The cold array of our cryopump is a stack of fins and spacer rings, about 1 kg, that is exchanged whole. This part is the stack's foot. It joins the array to the cold station and passes up to 5 W at 20 K.

The station ends in a flat copper face, 52 mm across, that looks down at the inlet. It has four M4 threads at 90° on a 44 mm circle. Their screws have conical spring washers, 9 mm across, under the heads. An indium foil, 52 mm across and 0.2 mm thick, fills the joint. At one thread a thermometer's flat tail, 4 mm thick, is clamped against the underside of your part.

The lowest fin is 0.5 mm thick with a 55.1 mm hole. On it stands a spacer ring, 58 mm outside, with a socket 55.1 mm across and 1.3 mm deep. Both must be centred on the station, which reaches down through the ring's 53 mm bore to your part.

Everything is in high vacuum, without oil. Make it for 300 pumps a year, one in each.

Heat from all the fins crosses this one joint, so the disc is OFHC copper, turned from bar, drilled and nickel plated with the rest of the array.

It is 58 mm across, like the spacer above it. A spigot of 55 mm stands 1.5 mm above a 3.5 mm rim. It passes through the 0.5 mm fin and 1 mm into the spacer's socket, so it centres both while they are soldered. The socket keeps 0.3 mm of room at its end, so the parts close on the fin and not on the spigot.

Four 4.5 mm holes match the station's threads. Their 0.25 mm of play and the spigot's 0.05 mm stay within the 0.5 mm between station and ring. An M4 screw at 1.5 N m pulls with about 1.5 / (0.2 × 0.004) = 1.9 kN. Four of them press the foil with 7,500 N / 2,060 mm² = 3.6 MPa, which beds the soft indium into both faces. Indium creeps, and the spring washers keep the screws tight as the foil thins. The middle stays solid, since the whole 52 mm face carries heat.

The model, in build123d:

```python
"""Array disc."""

from math import cos, radians, sin
from build123d import *

CLEAR = {3: 3.4, 4: 4.5, 5: 5.5, 6: 6.6}
STATION_2_PCD = 44
ARRAY_D = 58
ARRAY_T = 5
ARRAY_STEP = 1.5
ARRAY_SPIGOT = 55


def circle(pcd, angles):
    return [(pcd / 2 * cos(radians(a)), pcd / 2 * sin(radians(a))) for a in angles]


ARRAY_AT = circle(STATION_2_PCD, (90, 180, 270, 0))


def disc(d, z0, z1, mode=Mode.ADD):
    with Locations((0, 0, (z0 + z1) / 2)):
        Cylinder(d / 2, abs(z1 - z0), mode=mode)


def bore(d, z0, z1, at=((0, 0),)):
    with Locations(*at):
        disc(d, z0, z1, Mode.SUBTRACT)


with BuildPart() as p:
    disc(ARRAY_D, 0, ARRAY_T - ARRAY_STEP)
    disc(ARRAY_SPIGOT, 0, ARRAY_T)
    bore(CLEAR[4], 0, ARRAY_T, ARRAY_AT)

result = p.part
```
